Hand knob that clamps a bag sealer's conveyor table at its height and reach. The user loosens and tightens it without tools.

- It turns on a fixed M8 bolt that comes through a 9 mm hole in a flat steel wall. The bolt's end stands 14 mm out of the wall in two places and 16 mm in the other two.
- It presses on the wall round that hole. A 150 N lean on the table's front edge, 170 mm from the rear wall, is held at a lever of 18.9 mm, so the bolt pulls 150 x 170 / 18.9 = 1.35 kN.
- A separate hollow cap, 18 mm across and 7 mm deep, closes the outer end.
- The lowest bolts lie 51 mm above the bench.
- Dry rooms, daily use.
- 12,000 a year, four to a machine.

To hold 1.35 kN the bolt needs some 0.2 x 1350 x 0.008 = 2.16 N m, which is 103 N at a radius of 21 mm. A 42 mm grip with seven lobes lets a hand do that. It starts 9 mm off the wall, so the fingers don't scrape on it.

Plastic threads would wear under daily use, so a standard M8 steel nut is pressed into a 13 mm hexagon from the outer end. It rests on a 3.5 mm floor, which is squeezed between nut and wall and never pulled. The nut bears on some 76 mm², or 18 MPa, which PA6 stands. The neck's 19 mm foot spreads the force to about 7 MPa on the wall.

The nut ends 10.3 mm from the wall, so even the shorter bolt fills its thread. Above it lies the cap's recess, 18 mm across and 7 mm deep.

The grip is moulded hollow from below, with a 2.5 mm skirt and roof, because a solid one would sink as it cooled.

The part in FreeCAD (millimetres):

```python
"""Clamp knob."""

import math

import FreeCAD as App
import Part
from FreeCAD import Vector

KNOB_D, KNOB_LOBES, KNOB_FLUTE, KNOB_FLUTE_DEEP, KNOB_NECK_D, KNOB_HUB_D, KNOB_HEX = 42, 7, 16, 3, 19, 22.6, 13
KNOB_NUT_Z, KNOB_NECK, KNOB_CAP_Z, KNOB_TOP, KNOB_CAP_D, KNOB_WALL, KNOB_BORE = 3.5, 9, 14, 21, 18, 2.5, 8.5


def polar(r, angle, z=0):
    return Vector(r * math.cos(math.radians(angle)), r * math.sin(math.radians(angle)), z)


def narrowing(height, angle):
    return abs(height) * math.tan(math.radians(angle))


def outline(points):
    """A closed face in the XZ plane through corners (x, z) or (x, z, radius)."""
    corners = []
    for before, here, after in zip(points[-1:] + points[:-1], points, points[1:] + points[:1]):
        p, r = Vector(here[0], 0, here[1]), here[2] if len(here) > 2 else 0
        if not r:
            corners.append([p])
            continue
        u = (Vector(before[0], 0, before[1]) - p).normalize()
        v = (Vector(after[0], 0, after[1]) - p).normalize()
        half = u.getAngle(v) / 2
        middle = (u + v).normalize()
        corners.append([p + u * (r / math.tan(half)), p + middle * (r / math.sin(half) - r), p + v * (r / math.tan(half))])
    edges = []
    for corner, following in zip(corners, corners[1:] + corners[:1]):
        if len(corner) == 3:
            edges.append(Part.Arc(*corner).toShape())
        if (corner[-1] - following[0]).Length > 1e-6:
            edges.append(Part.LineSegment(corner[-1], following[0]).toShape())
    return Part.Face(Part.Wire(edges))


def turned(profile):
    """Revolves corners (diameter, z) or (diameter, z, radius) about z."""
    section = outline([(d / 2, *rest) for d, *rest in profile])
    return section.revolve(Vector(0, 0, 0), Vector(0, 0, 1), 360)


def hexagon(flats, z):
    return Part.makePolygon([polar(flats / math.sqrt(3), a, z) for a in (0, 60, 120, 180, 240, 300, 0)])


def fluted(d, count, flute, deep, z, blend, inset=0):
    """The outline of a grip: a circle with round flutes, moved inwards by inset."""
    distance = d / 2 + flute / 2 - deep
    r, flute_r, blend_r = d / 2 - inset, flute / 2 + inset, blend - inset
    # The blend touches the circle from inside and the flute from outside
    reach, apart = r - blend_r, flute_r + blend_r
    turn = math.degrees(math.acos((distance**2 + reach**2 - apart**2) / (2 * distance * reach)))
    step = 360 / count
    edges = []
    for i in range(count):
        angle = i * step
        centre = polar(distance, angle, z)
        blends = []
        for a in (angle - turn, angle + turn):
            c = polar(reach, a, z)
            out, back = polar(1, a), (centre - c).normalize()
            middle = (out + back).normalize()
            blends.append((c + out * blend_r, c + middle * blend_r, c + back * blend_r))
        first, second = blends
        edges.append(Part.Arc(*first).toShape())
        edges.append(Part.Arc(first[2], polar(distance - flute_r, angle, z), second[2]).toShape())
        edges.append(Part.Arc(*second[::-1]).toShape())
        edges.append(Part.Arc(second[0], polar(r, angle + step / 2, z), polar(r, angle + step - turn, z)).toShape())
    return Part.Wire(edges)


def grip(d, flute, blend, top, radius):
    """A fluted prism with 1 degree of draft and a rounded top edge."""
    size = (d, KNOB_LOBES, flute, KNOB_FLUTE_DEEP)
    lower = fluted(*size, KNOB_NECK, blend)
    upper = fluted(*size, top, blend, narrowing(top - KNOB_NECK, 1))
    body = Part.makeLoft([lower, upper], True, True)
    return body.makeFillet(radius, [e for e in body.Edges if e.CenterOfMass.z > top - 1e-3])


roof = KNOB_TOP - KNOB_WALL
part = grip(KNOB_D, KNOB_FLUTE, 3, KNOB_TOP, 2)
hollow = grip(KNOB_D - 2 * KNOB_WALL, KNOB_FLUTE + 2 * KNOB_WALL, 1.5, roof, 0.8)
part = part.cut(hollow)

neck = [(0, 0), (KNOB_NECK_D, 0, 0.5), (KNOB_NECK_D + 0.4, KNOB_CAP_Z - 4, 1.5), (KNOB_HUB_D, KNOB_CAP_Z - 2, 1.5)]
hub = turned(neck + [(KNOB_HUB_D + 0.2, roof, 0.8), (KNOB_HUB_D + 3, roof), (KNOB_HUB_D + 3, KNOB_TOP), (0, KNOB_TOP)])
part = part.fuse(hub).removeSplitter()

cap_floor_d = KNOB_CAP_D - 2 * narrowing(KNOB_TOP - KNOB_CAP_Z, 0.6)
part = part.cut(turned([(0, KNOB_TOP), (KNOB_CAP_D, KNOB_TOP), (cap_floor_d, KNOB_CAP_Z, 0.6), (0, KNOB_CAP_Z)]))
part = part.cut(turned([(0, KNOB_TOP), (KNOB_CAP_D + 1.5, KNOB_TOP), (KNOB_CAP_D + 1.3, KNOB_TOP - 1.2, 0.5), (0, KNOB_TOP - 1.2)]))  # room for the cap's gate

nut_floor = KNOB_HEX - 2 * narrowing(KNOB_CAP_Z - KNOB_NUT_Z, 0.6)
part = part.cut(Part.makeLoft([hexagon(nut_floor, KNOB_NUT_Z), hexagon(KNOB_HEX, KNOB_CAP_Z)], True, True))
part = part.cut(Part.makeCylinder(KNOB_BORE / 2, KNOB_NUT_Z))

result = part
Part.show(result)
```
